- Last-resort end stop of a robot's turning base. It rides on the turret and meets a fixed pin if the axis overruns.
- Datum: the turret's underside, z = 0, up positive.
- Socket in the turret: Ø26 H7, from z = 0 up to z = 51, open at both ends. An M8 set screw enters from the side at z = 37.
- Fixed pin: Ø20 steel with a Ø24 soft cap, on the same 127 mm radius. Its steel ends at z = −49; the base's top lies at z = −62.
- A full-speed overrun brings at least 400 J. The pin's seat is good for about 25 kN.
- The stop may be spent in one overrun, but must be replaceable.
- Workshop dust and mist; 2,000 a year, plus spares.

400 J at no more than 25 kN needs at least 16 mm of travel. A hard pin can't give that, so this one is meant to bend: normalised S355, turned and left soft.

- Below the socket it tapers from Ø22 to Ø13. With the force 49 mm down, the root yields at 345 × 22³ / 6 / 49 = 12 kN. Thanks to the taper, a section 30 mm above the force yields at about 13 kN, so a long stretch bends instead of one spot.
- The root is slimmer than the Ø26 shank because work-hardening adds to the force. At Ø26, a 16 mm bend would stretch the skin by some 15%, which brings S355 near its tensile strength of 470 to 630 MPa: 470 × 26³ / 6 / 49 = 28 kN at the least, and up to 38, more than the pin's seat bears. Ø22 ends at 17 to 23 kN.
- In the softest steel the force rises from 12 to 17 kN, so 400 J takes a bend of some 28 mm. The tip then slants by 30° and still reaches 60 × cos 30° = 52 mm down, 3 mm past the end of the pin's steel. The skin stretches by some 20%, close to the 22% that S355 must reach in a tensile test. Force and bend are therefore to be tested, and that the root doesn't tear.
- A 45° shoulder with a 2 mm radius at its foot joins the taper to the shank, in the lowest 2 mm of the socket. It spares the root a sharp corner and leads the shank in from above.
- The tip ends at z = −60, overlapping the steel pin by 11 mm and clearing the base by 2.
- A Ø22 groove takes the set screw, which holds the finger without marking its seat.
- A bent finger must be sawn off before the shank is lifted out.

The model, in CadQuery:

```python
"""J1 stop finger."""

import cadquery as cq

LEAD_IN = 0.5  # chamfer on every seat and spigot
SLIP = 0.03  # clearance of a pilot, taken off the shaft

TURRET_FLOOR = 277
TURRET_DECK = 331
FINGER_D = 26
FINGER_TOP, FINGER_SCREW, FINGER_GROOVE = TURRET_DECK - 3, (0, 314), 2
FINGER_ROOT_D, FINGER_TIP_D, FINGER_LENGTH = 22, 13, 60  # slim enough to spare the fixed pin's seat


def stop_finger():
    """It meets the fixed pin's soft cap 171 degrees either way from the axis's zero. In a full-speed overrun its taper bends, and it is then renewed"""
    tip, groove = FINGER_TIP_D / 2, FINGER_SCREW[1] - TURRET_FLOOR
    shank, neck = (FINGER_D - SLIP) / 2, FINGER_D / 2 - FINGER_GROOVE
    top = FINGER_TOP - TURRET_FLOOR
    section = [
        (0, -FINGER_LENGTH),
        (tip - 0.5, -FINGER_LENGTH),
        (tip, 0.5 - FINGER_LENGTH),
        (FINGER_ROOT_D / 2, 0),  # from here a 45 degree shoulder leads to the shank, 2 mm up the socket
        (shank, 2),
        (shank, groove - 4.2 - LEAD_IN),
        (shank - LEAD_IN, groove - 4.2),
        (neck, groove - 4.2),
        (neck, groove + 4.2),
        (shank - LEAD_IN, groove + 4.2),
        (shank, groove + 4.2 + LEAD_IN),
        (shank, top - LEAD_IN),
        (shank - LEAD_IN, top),
        (0, top),
    ]
    return (
        cq.Workplane("XZ")
        .polyline(section)
        .close()
        .revolve(360, (0, 0, 0), (0, 1, 0))
        .edges(cq.selectors.NearestToPointSelector((0, 0, 0)))
        .fillet(2)
    )


result = stop_finger()
```
